- Datum: turning axis and underside; x right, y rear, z up.
- Closes a wafer robot's column and ties its frame.
- A 130 mm lift tube passes through. Its seal ring, 152 mm across, hangs below on six M3 screws, 142 mm circle.
- Frame: upright, M5 threads at x ±24 and ±68, y 115.5, 5 mm dowels at x ±50; posts, M4 threads at (±114.5, 0).
- Lift screw's bearing at (−97, 32): pilot 34 × 8 mm, four M4 on a 42 mm circle at 45°.
- Buffers: M6 studs at (±80, 73.5). They stop 6 J in 3 mm: 2 kN mean.
- Turn motor, top 56 mm square, at (77.5, −77.5), turned 45°, overruns to z 1.
- Covers: 1.5 mm sheet, 250 mm across, corners cut 36, up to z 9.2; M3 screws at x ±75, z 4.5.
- Two M8 lifting eyes at (0, ±114); robot 41 kg. They come out before the robot's turret turns, 10 mm above the plate; a plug then closes the front hole, the upright the rear one.
- Zero hole: 2.5 mm, 6 mm deep, in the top at (−120, 31).
- 300 a year.

This plate locates the lift screw, takes the upper buffers' blow and seals the column, so it is milled from 6061 on both sides.

Thickness follows from the bearing's pilot. Its pocket is 8.5 mm deep; 12 mm of plate leaves a closed 3.5 mm above it, so no hole opens to the clean room there.

The upper 2.5 mm is a lip, 250 mm across. Below it the outline steps in by the covers' 1.5 mm, so their top edges end under the lip with a 0.3 mm gap.

The bore is 132 mm, 1 mm clear of the tube all round. The closer gap is left to the seal ring, which a 1 mm deep recess centres.

At overrun the turn motor would strike the underside by 1 mm. A 2 mm pocket, 62 mm square, gives it 1 mm of air.

The screws into upright and posts have sunk heads.

The model, in build123d:

```python
"""Top plate."""

import math
from build123d import *

FIT, PIN_GRIP = 0.04, 0.02  # added to the pocket for the bearing's pilot, and to the holes for the dowels' free ends
DOWEL_D, DOWEL_L, DOWEL_SUNK = 5, 16, 9  # ISO 2338
SHEET = 1.5
PITCH = {2: 0.4, 2.5: 0.45, 3: 0.5, 4: 0.7, 5: 0.8, 6: 1, 8: 1.25}
CLEAR = {2: 2.4, 2.5: 2.9, 3: 3.4, 4: 4.5, 5: 5.5, 6: 6.6, 8: 9}
HEAD_BORE = {3: 6.2, 4: 7.6, 5: 9.5, 6: 11}


def polar(radius, angles, about=(0, 0)):
    return [(about[0] + radius * math.cos(math.radians(a)), about[1] + radius * math.sin(math.radians(a))) for a in angles]


def circle_of(pcd, count, start=0, about=(0, 0)):
    return polar(pcd / 2, [start + 360 * k / count for k in range(count)], about)


def grid(xs, ys):
    return [(x, y) for x in xs for y in ys]


def both(*sizes):
    return [side * size for size in sizes for side in (-1, 1)]


WIDTH, CORNER, HEIGHT = 250, 36, 510
HALF = WIDTH / 2
INSIDE = HALF - SHEET
TOP_T, TOP_LIP, TOP_EDGE, TOP_BORE = 12, 2.5, 0.8, 132
TOP_Z = HEIGHT - TOP_T
EYES, ZERO_HOLE = grid([0], both(114)), (-120, 31)
COVER_SCREW_X = 75
COVER_SCREW_Z = 502.5
UPRIGHT_T = 16
UPRIGHT_Y = INSIDE - UPRIGHT_T
UPRIGHT_SCREWS = grid(both(24, 68), [INSIDE - UPRIGHT_T / 2])
BASE_DOWELS, TOP_DOWELS = (grid(both(x), [INSIDE - UPRIGHT_T / 2]) for x in (42, 50))  # so that the upright fits one way up only
POST_TOP_X = 114.5
TUBE_SEAL_D = 152
TUBE_SEAL_GAP = 0.3
TUBE_SEAL_SCREWS = circle_of(142, 6)
BLOCK_H = 28
SCREW_AT = (-97, 32)
FREE_PILOT = 34
FREE_DEPTH = 8
FREE_HOLES = circle_of(42, 4, 45)
MOTOR_PLATE_T = 6
BUFFER_M = 6
BUFFER_STUD = 6
BUFFER_X = (20, 80)
BACK_T = 12
BACK_Y = UPRIGHT_Y - BLOCK_H - BACK_T
LOWER_BUFFERS, UPPER_BUFFERS = (grid(both(x), [BACK_Y + BACK_T / 2]) for x in BUFFER_X)
TURN_CENTRES = 109.6
TURN_BELT_ANGLE = -45
MOTOR_RECESS_W, MOTOR_RECESS = 62, 2
REGISTER = 1
UP = (0, 0, 0)
DOWN = (180, 0, 0)
FRONT = (90, 0, 0)
REAR = (-90, 0, 0)
ON = (Align.CENTER, Align.CENTER, Align.MIN)
UNDER = (Align.CENTER, Align.CENTER, Align.MAX)
CUT = Mode.SUBTRACT


def spots(points, level, way=UP):
    """Places on the face at level that looks that way; points are its two other coordinates."""
    axis = 2 if way in (UP, DOWN) else 1 if way in (FRONT, REAR) else 0
    return [Location((*p[:axis], level, *p[axis:]), way) for p in points]


def on(frames, places):
    return [frame * place for frame in frames for place in places]


def drill(places, d, depth, point=False):
    with Locations(*places):
        Cylinder(d / 2, depth, align=UNDER, mode=CUT)
        if point:
            with Locations((0, 0, -depth)):
                Cone(0, d / 2, 0.3 * d, align=UNDER, mode=CUT)


def tap(places, m, depth):
    """A blind thread, its core drilled two pitches further."""
    drill(places, m - PITCH[m], depth + 2 * PITCH[m], point=True)
    drill(places, m, depth)


def counterbore(places, m, sink, depth):
    drill(places, CLEAR[m], depth)
    drill(places, HEAD_BORE[m], sink)


def countersink(places, m, depth):
    """For ISO 10642 heads, 2.24 d across."""
    drill(places, CLEAR[m], depth)
    with Locations(*places):
        Cone(m / 2, 1.12 * m, 0.62 * m, align=UNDER, mode=CUT)


def dowel_hole(places, d=DOWEL_D, length=DOWEL_L, sunk=DOWEL_SUNK):
    """Reamed for its free end."""
    drill(places, d + PIN_GRIP, length - sunk + 1, point=True)


def layer(sketch, z0, z1, mode=Mode.ADD):
    extrude(Pos(0, 0, z0) * sketch, z1 - z0, dir=(0, 0, 1), mode=mode)


def disc(d, z0, z1, mode=Mode.ADD, at=(0, 0)):
    with Locations((*at, z0)):
        Cylinder(d / 2, z1 - z0, align=ON, mode=mode)


def rim(builder, end):
    """The outer edges of the lowest (0) or highest (-1) face."""
    return builder.faces().filter_by(Plane.XY).sort_by(Axis.Z)[end].outer_wire().edges()


def panel(xs, ys, radius):
    with BuildSketch() as shape:
        with Locations((sum(xs) / 2, sum(ys) / 2)):
            RectangleRounded(xs[1] - xs[0], ys[1] - ys[0], radius)
    return shape.sketch


def octagon(width, corner):
    with BuildSketch() as shape:
        Rectangle(width, width)
        chamfer(shape.vertices(), corner)
    return shape.sketch


def at(point, z, angle=0):
    return Pos(*point, z) * Rot(0, 0, angle)


def rise(z, angle=0):
    return at((0, 0), z, angle)


SCREW = at(SCREW_AT, 0)
TURN_DRIVE = rise(0, TURN_BELT_ANGLE) * at((TURN_CENTRES, 0), -MOTOR_PLATE_T, 180)  # underside of the turn motor's plate, from the underside of the shelf that carries it

with BuildPart() as plate:
    layer(octagon(WIDTH, CORNER), TOP_T - TOP_LIP, TOP_T)
    chamfer(rim(plate, -1), TOP_EDGE)
    with BuildSketch() as step:
        add(octagon(2 * INSIDE, CORNER - SHEET * (2 - math.sqrt(2))))
        fillet(step.vertices(), 3)
    extrude(amount=TOP_T - TOP_LIP)
    disc(TOP_BORE, 0, TOP_T, CUT)
    drill(spots(EYES, TOP_T), 8, TOP_T)
    drill(spots([ZERO_HOLE], TOP_T), 2.5, 6, point=True)
    countersink(spots(grid(both(POST_TOP_X), [0]), TOP_T), 4, TOP_T)
    counterbore(spots(UPRIGHT_SCREWS, TOP_T), 5, 5.5, TOP_T)
    z = COVER_SCREW_Z - TOP_Z
    tap(spots(grid(both(COVER_SCREW_X), [z]), -INSIDE, FRONT) + spots(grid(both(COVER_SCREW_X), [z]), INSIDE, REAR), 3, 8)
    disc(FREE_PILOT + FIT, 0, FREE_DEPTH + 0.5, CUT, SCREW_AT)
    tap(on([SCREW], spots(FREE_HOLES, 0, DOWN)), 4, 7.5)
    tap(spots(UPPER_BUFFERS, 0, DOWN), BUFFER_M, BUFFER_STUD + 1)
    dowel_hole(spots(TOP_DOWELS, 0, DOWN))
    recess = TURN_DRIVE * rise(MOTOR_PLATE_T) * panel(both(MOTOR_RECESS_W / 2), both(MOTOR_RECESS_W / 2), 8)
    layer(recess, 0, MOTOR_RECESS, CUT)  # room for the turn motor while the buffers give
    disc(TUBE_SEAL_D + TUBE_SEAL_GAP, 0, REGISTER, CUT)
    tap(spots(TUBE_SEAL_SCREWS, REGISTER, DOWN), 3, 6.5)

result = plate.part
```
